Background: the slowest pinion of a wing servo turns the output gear and carries the wheel that drives it. Free play here reaches the control surface almost undivided.

Requirements, heights in mm from the top of the gear below it on the same pin:
- Runs on a fixed, hardened pin, Ø1.5 h5
- Output wheel: 21 teeth, module 0.4, 25°, shift −0.375, tip Ø8.9, axis 5.85 away, from 1.73 to 4.43
- 257 N tangential at stall, 79 N lasting, up to 263 rpm, both directions
- Carried wheel from 0.13 to 1.58; its bore has this pinion's tooth form, cut off at Ø3.40 ±0.004, and passes 0.44 N·m
- A wheel on the next pin reaches to 1.2 from this axis, just below height 0
- A shim closes the stack at 4.46
- 5,000 a year, greased

With 21 teeth on the output wheel, 5.85 between axes leaves 8 for the pinion at module 0.4. The shift of +0.5 avoids undercut and, with the wheel's −0.375, parts the axes by the extra 0.05. The tip is held to Ø4.3, where a land of 0.08 remains; full-height teeth would be pointed.

It is hobbed in 16MnCr5 and hardened, since 257 N on a face of 2.7 presses the flanks to about 2,700 MPa. That is beyond what they stand repeatedly, so stalls cost life.

The bore is Ø1.515. Play of 0.015 at the output wheel's 4.2 radius is 0.2°, so it is kept this close. A rim of 0.54 remains under the teeth.

The first 1.55 of the teeth is turned to Ø3.41 as a keyed seat with a shoulder. The end narrows to Ø2.1, inside the tips of the neighbouring wheel. A length of 4.40 leaves 0.06 of end play.

The part in OpenSCAD (millimetres):

```openscad
// Last pinion; z = 0 is its lower end, 0.03 above the brief's height 0 when the end play is shared equally.

$fn = 96;
eps = 0.01;

WINDOW_TOP_Z = 30;
PRESSURE_ANGLE = 25;
TOOTH_PLAY = 0.006;  // with the play on the pins, 1 degree of backlash at the output at most
COARSE = 0.4;
PINION_D = [COARSE, 8, 0.5, 4.3, 3.4];  // module, teeth, shift, tip_d, stub_d
STUB_PRESS = 0.01;
STUB_NOSE = 0.1;  // the nose is a thrust face that clears the next wheel
NOSE_LAND = 0.3;
NOSE_L = 0.2;
THIN_WHEEL_W = 0.45;
WHEEL_C_W = 0.65;
LAST_WHEEL_W = 1.45;
OUTPUT_W = 2.7;
WHEEL_GAP = 0.15;
END_PLAY = 0.03;
SHIM_T = 0.1;
PIN_1_SEAT = 1.25;
PIN_2_D = 1.5;
SLOW_PLAY = 0.015;
PIN_CHAMFER = 0.1;
PIN_FLOOR_T = 0.3;  // pin 1 stops on this floor, above the motor
PIN_1_Z = WINDOW_TOP_Z + PIN_FLOOR_T;
DECK_Z = PIN_1_Z + PIN_1_SEAT;
A_Z = DECK_Z + END_PLAY + STUB_NOSE;
B_Z = A_Z + THIN_WHEEL_W + WHEEL_GAP;
C_Z = B_Z + THIN_WHEEL_W + WHEEL_GAP;
D_Z = C_Z + WHEEL_C_W + WHEEL_GAP;
OUTPUT_Z = D_Z + LAST_WHEEL_W + WHEEL_GAP;
CEILING_Z = OUTPUT_Z + OUTPUT_W + END_PLAY + SHIM_T;
LAST_PINION_L = CEILING_Z - SHIM_T - END_PLAY - D_Z + STUB_NOSE;

function polar(r, angle) = r * [cos(angle), sin(angle)];

// Involute function, in degrees.
function inv(angle) = tan(angle) * 180 / PI - angle;

// Points of the arc from a through b to c, less than a half turn, without c itself.
function arc(a, b, c, n = 12) =
    let (
        u = b - a,
        v = c - a,
        turn = cross(u, v),
        to_centre = [v.y * (u * u) - u.y * (v * v), u.x * (v * v) - v.x * (u * u)] / (2 * turn),
        r = norm(to_centre),
        start = atan2(-to_centre.y, -to_centre.x),
        sweep = sign(turn) * 2 * asin(norm(v) / (2 * r))
    )
    [for (i = [0 : n - 1]) a + to_centre + polar(r, start + sweep * i / n)];

// Involute teeth with rounded roots; the first tooth points along +x.
module gear_outline(gear) {
    pitch = gear[0];
    teeth = gear[1];
    shift = gear[2];
    angle = PRESSURE_ANGLE;
    pitch_r = pitch * teeth / 2;
    base_r = pitch_r * cos(angle);
    root_r = pitch_r - pitch * (1.25 - shift);
    tip_r = gear[3] / 2;
    thickness = pitch * (PI / 2 + 2 * shift * tan(angle)) - TOOTH_PLAY;

    function half(r) =
        thickness / (2 * pitch_r) * 180 / PI + inv(angle) - inv(acos(min(1, base_r / r)));

    foot_r = root_r + pitch / 5;
    mid_r = (base_r + tip_r) / 2;
    step = 360 / teeth;

    function flank_point(r, centre, side) = polar(r, centre + side * half(r));

    polygon([
        for (k = [0 : teeth - 1])
            let (
                centre = k * step,
                low = [for (r = [foot_r, base_r, mid_r, tip_r]) flank_point(r, centre, -1)],
                high = [for (r = [foot_r, base_r, mid_r, tip_r]) flank_point(r, centre, 1)]
            )
            each concat(
                [low[0]],
                arc(low[1], low[2], low[3]),
                [low[3], polar(tip_r, centre)],
                arc(high[3], high[2], high[1]),
                [high[1]],
                arc(high[0], polar(root_r, centre + step / 2), flank_point(foot_r, centre + step, -1))
            )
    ]);
}

gear = PINION_D;
length = LAST_PINION_L;
seat = LAST_WHEEL_W;
pin_d = PIN_2_D;
play = SLOW_PLAY;

tip_d = gear[3];
stub_r = (gear[4] + STUB_PRESS) / 2;
bore_r = (pin_d + play) / 2;
shoulder = STUB_NOSE + seat;
nose_r = pin_d / 2 + NOSE_LAND;

difference() {
    linear_extrude(length)
        gear_outline(gear);

    // Stub and nose
    rotate_extrude()
        polygon([
            [nose_r, -eps],
            [tip_d, -eps],
            [tip_d, shoulder],
            [stub_r, shoulder],
            [stub_r, NOSE_L],
            [nose_r, 0]
        ]);

    // Bore and its chamfer
    translate([0, 0, -eps])
        cylinder(r = bore_r, h = length + 2 * eps);
    translate([0, 0, -eps])
        cylinder(r1 = bore_r + PIN_CHAMFER + eps, r2 = bore_r - eps, h = PIN_CHAMFER + 2 * eps);
}
```
